- Front fairing of a fast drone, round a fixed camera and an air-pressure probe. It also lets in cooling air for the boards behind; the outlets total 370 mm².
- Datum: stations in mm aft of the tip, Y upward from the axis.
- Skin: radius 7 at the tip, 21.6 at station 30, 30.2 at 60, 38.7 at 105, where the body begins.
- Body: four M3 threads at radius 33 on the diagonals. Three tongues reach 8 forward, 2.2 inside the skin.
- Camera: lens barrel 12 across on the axis; housing 14 square from station 14.
- Probe: 5 across at Y -11.5, its rear end at station 18. A 2 mm tube goes on to 40.
- Hatch: rests on a plane at Y 30; two M2.5 screws at X ±15.5, station 94.
- Air load about 7 N at 50 m/s. Sun, dry weather.
- Needed: 3 a year.

Two openings have to line up with the lens and the probe, and the rest is a thin fairing. It is printed in ASA, which stands the sun, on its rear rim, so the skin narrows upward. Only the inlet sills need supports.

The lens hole is 12.4 across. The probe's hole is 5.4 and ends in a shoulder at station 18, so the probe's depth is fixed when it is bonded. A sleeve on a ramp from the wall surrounds it.

Four arc inlets between radii 23 and 27.2 give about 73 mm² each, 293 in all, somewhat less than the outlets. Their edges are blunt, as a printed feather edge would be fragile.

The body screws sit in recesses 6.2 wide and clamp 6 mm of plastic. Under the hatch, a 2 mm deck closes the nose. Ribs 7 deep below the seam hold the inserts for the hatch screws.

The model, in CadQuery:

```python
"""Nose."""

import math
import cadquery as cq

DIAGONALS = (45, 135, 225, 315)  # angles of the four body screws
SIDES = (1, -1)
FIT = 0.2  # play a side where prints push together
BOND = 0.2  # epoxy line
LEAD_IN = 0.4
CLEAR = {2: 2.4, 2.5: 2.9, 3: 3.4}  # clearance holes by thread
INSERT_WALL = 0.5  # of a heat-set insert
INSERT_SPARE = 1.5  # its hole is so much deeper
INSERT_M25 = (2.5, 4)
BODY_R = 42
WALL = 2
NOSE_END = 105  # station of the joint
NOSE_ROWS = [(7, 0), (11.2, 6), (15.8, 15), (21.6, 30), (26.3, 45), (30.2, 60), (34.6, 80), (38.7, NOSE_END), (41.2, 130), (BODY_R, 155)]
NOSE_SLOPE = 0.8  # of the skin at its front end
LENS_D = 12
TIP_SEAM_Z, TIP_SEAM_W = 20.5, 0.6  # fine seam round the tip
INLET_R = (23, 27.2)
INLET_LEVEL = 11.2  # height of an inlet's level end
INLET_ANGLES = (69, 64)  # its slanted end, on the inner and the outer arc
INLET_SILL, INLET_LIP, INLET_DEPTH, INLET_EDGE = 39, 50, 58, 0.6  # stations of its blunt edges and its end
NOSE_SCREW_R, NOSE_RECESS_D = 33, 6.2
NOSE_SCREW_SEAT = 99
NOSE_BOSS_D = 9
PROBE_Y, PROBE_WEB = -11.5, 2.2
PROBE_BOSS_D, PROBE_SEAT = 8.4, 18
SEAM_Y = 30
HATCH_SCREW_X = 15.5
HATCH_SCREW_Z = 94
HATCH_RIB = 7
CAMERA_Z = 14
PROBE_D = 5
TUBE_OD = 2
TUBES_END = 40


def polar(radius, angle):
    return radius * math.cos(math.radians(angle)), radius * math.sin(math.radians(angle))


def below(y, end):
    """A block that holds everything under that height, up to the station at its end."""
    return cq.Workplane("XZ", origin=(0, y, 0)).rect(3 * BODY_R, 2 * end).extrude(3 * BODY_R)


def inset_rows(rows, inset):
    """The rows of a surface that lies so far under the skin."""
    near = [(rows[max(k - 1, 0)], rows[min(k + 1, len(rows) - 1)]) for k in range(len(rows))]
    slopes = [0 if r == BODY_R else (b[0] - a[0]) / (b[1] - a[1]) for (r, _), (a, b) in zip(rows, near)]
    return [(max(r - inset * math.hypot(1, slope), 1), z) for (r, z), slope in zip(rows, slopes)]


def hull(inset=0):
    """The front of the fuselage as one solid, or the room inside a wall of that thickness."""
    rows = inset_rows(NOSE_ROWS, inset)
    return (
        cq.Workplane("XZ")
        .moveTo(*rows[0])
        .spline(rows[1:], tangents=[cq.Vector(NOSE_SLOPE, 1).normalized(), cq.Vector(0, 1)], scale=False, includeCurrent=True)
        .lineTo(0, rows[-1][1])
        .lineTo(0, 0)
        .close()
        .revolve(360, (0, 0, 0), (0, 1, 0))
        .rotate((0, 0, 0), (0, 0, 1), 260)
    )


def skin_radius(station):
    disc = hull().val().intersect(cq.Face.makePlane(3 * BODY_R, 3 * BODY_R, (0, 0, station), (0, 0, 1)))
    return round(math.sqrt(disc.Area() / math.pi), 2)


def turned(*points):
    """A solid of revolution about Z, from the corners of its half section."""
    return cq.Workplane("XZ").polyline(points).close().revolve(360, (0, 0, 0), (0, 1, 0))


def insert_hole(size):
    """The hole for a heat-set insert, from z = 0 down, with its lead-in."""
    radius, depth = size[0] / 2 + INSERT_WALL, size[1] + INSERT_SPARE
    return turned((0, 0), (radius + FIT, 0), (radius, -FIT), (radius, -depth), (0, -depth))


nose_bosses = (
    cq.Workplane("XY")
    .polarArray(NOSE_SCREW_R + 5, DIAGONALS[0], 360, 4)
    .slot2D(10 + NOSE_BOSS_D, NOSE_BOSS_D)
    .extrude(NOSE_END)
)
# ribs for the hatch's inserts
ribs = (
    cq.Workplane("XY", origin=(0, 0, HATCH_SCREW_Z - HATCH_RIB))
    .pushPoints([(s * (HATCH_SCREW_X + 1), SEAM_Y) for s in SIDES])
    .rect(HATCH_RIB + 2, 2 * HATCH_RIB)
    .extrude(NOSE_END - HATCH_SCREW_Z + HATCH_RIB)
)
# sleeve round the probe, on a ramp from the wall
ramp = cq.Plane(origin=(0, PROBE_Y + PROBE_BOSS_D / 2, PROBE_SEAT + WALL), xDir=(1, 0, 0), normal=(0, 1, 1))
sleeve = (
    cq.Workplane("XY")
    .center(0, 2 * PROBE_Y)
    .slot2D(-2 * PROBE_Y + PROBE_BOSS_D, PROBE_BOSS_D, 90)
    .extrude(TUBES_END)
    .cut(cq.Workplane(ramp).rect(100, 100).extrude(100))
)
room = (
    hull(WALL)
    .intersect(below(SEAM_Y - WALL, 2 * NOSE_END))  # deck under the hatch
    .cut(nose_bosses)
    .cut(ribs)
    .cut(sleeve)
)

inner, outer = INLET_R
near, far = (cq.Vector(*polar(r, a)) for r, a in zip(INLET_R, INLET_ANGLES))
inlets = (
    cq.Workplane("XY")
    .polyline([
        (inner / 2, INLET_LEVEL),
        (NOSE_SCREW_R, INLET_LEVEL),
        (NOSE_SCREW_R, inner),
        (2 * far.x - near.x, 2 * far.y - near.y),
        (2 * near.x - far.x, 2 * near.y - far.y),
    ])
    .close()
    .extrude(INLET_DEPTH)
    .mirror("YZ", union=True)
    .mirror("XZ", union=True)
    .intersect(turned((inner, 0), (outer + INLET_EDGE, 0), (outer + INLET_EDGE, INLET_LIP), (outer, INLET_LIP), (outer, INLET_DEPTH),
                      (inner - 1, INLET_DEPTH), (inner - 1, INLET_SILL), (inner, INLET_SILL)))
)

# web between lens and probe
web = (
    cq.Workplane("XY", origin=(0, 0, LEAD_IN))
    .center(0, (PROBE_Y - LENS_D / 2) / 2)
    .rect(PROBE_WEB, -PROBE_Y - LENS_D / 2)
    .extrude(NOSE_ROWS[1][1])
)
# recesses for the four screws
recesses = (
    cq.Workplane("XY")
    .polarArray(NOSE_SCREW_R + NOSE_RECESS_D / 2, DIAGONALS[0], 360, 4)
    .slot2D(2 * NOSE_RECESS_D, NOSE_RECESS_D)
    .extrude(NOSE_SCREW_SEAT)
)
screws = (
    cq.Workplane("XY")
    .polarArray(NOSE_SCREW_R, DIAGONALS[0], 360, 4)
    .circle(CLEAR[3] / 2)
    .extrude(NOSE_END)
)
nose = (
    hull()
    .intersect(below(SEAM_Y, NOSE_END))
    .union(web)
    .cut(room)
    .cut(cq.Workplane("XY").circle(LENS_D / 2 + FIT).extrude(CAMERA_Z))
    .cut(inlets)
    .cut(recesses)
    .cut(screws)
    # the probe stops on a shoulder, and its tube goes through
    .cut(cq.Workplane("XY").center(0, PROBE_Y).circle(PROBE_D / 2 + BOND).extrude(PROBE_SEAT))
    .cut(cq.Workplane("XY").center(0, PROBE_Y).circle(TUBE_OD / 2 + 2 * BOND).extrude(TUBES_END))
    .cut(cq.Workplane(obj=cq.Solid.makeTorus(skin_radius(TIP_SEAM_Z), TIP_SEAM_W / 2, cq.Vector(0, 0, TIP_SEAM_Z), cq.Vector(0, 0, 1))))
)
for s in SIDES:
    nose = nose.cut(
        insert_hole(INSERT_M25)
        .rotate((0, 0, 0), (1, 0, 0), -90)
        .translate((s * HATCH_SCREW_X, SEAM_Y, HATCH_SCREW_Z))
    )

result = nose
```
